A robot's pedestal needs a piece that closes the top of its column, a steel tube 240 mm square outside with 8 mm walls, and carries a removable top plate; once it is joined to the column, nothing more can be machined. Measured from the column's axis, the top plate has holes for M10 screws at (±99, ±99), (±99, ±33) and (±33, ±99), whose tips reach 13 mm below its underside, and M16 nuts on 30 mm washers at (±150, ±150) that need room for a socket. The arm above applies up to 1.5 kN m of tilting and 1.2 kN m of twist, and 300 are needed a year.

The column is steel, so a plate of weldable S235 joins it directly. It is laser cut and its twelve M10 threads are tapped first, because nothing can be cut after welding.

At 260 mm square it stands 10 mm out from the tube on each side, which gives a ledge for a fillet weld all round. The 20 mm corner radii leave about 22 mm to the washers of the M16 nuts.

The plate is 15.88 mm thick, so the screws have 13 mm of thread and their tips stay inside. Shared over the pattern, 1.5 kN m of tilting toward a corner pulls the outermost screw with about 2.5 kN, which is light for M10. The middle has a 150 mm opening.

CAD program (OpenSCAD, mm):

```openscad
// Column cap.

$fn = 96;

CAP_W = 260;
CAP_T = 15.88;
CAP_R = 20;
CAP_BORE = 150;
CAP_PITCH = 66;
CAP_SCREW = 10;

function corners(a, b) = [for (s = [[1, 1], [-1, 1], [-1, -1], [1, -1]]) [s[0] * a, s[1] * b]];

CAP_HOLES = [
    for (m = [[1.5, 1.5], [1.5, 0.5], [0.5, 1.5]])
        each corners(m[0] * CAP_PITCH, m[1] * CAP_PITCH)
];

module oblong(w, h, radius) {
    offset(r = radius)
        square([w - 2 * radius, h - 2 * radius], center = true);
}

module rounds(d, points) {
    for (at = points)
        translate(at)
            circle(d = d);
}

linear_extrude(height = CAP_T)
    difference() {
        oblong(CAP_W, CAP_W, CAP_R);
        circle(d = CAP_BORE, $fn = 288);
        rounds(CAP_SCREW, CAP_HOLES);
    }
```
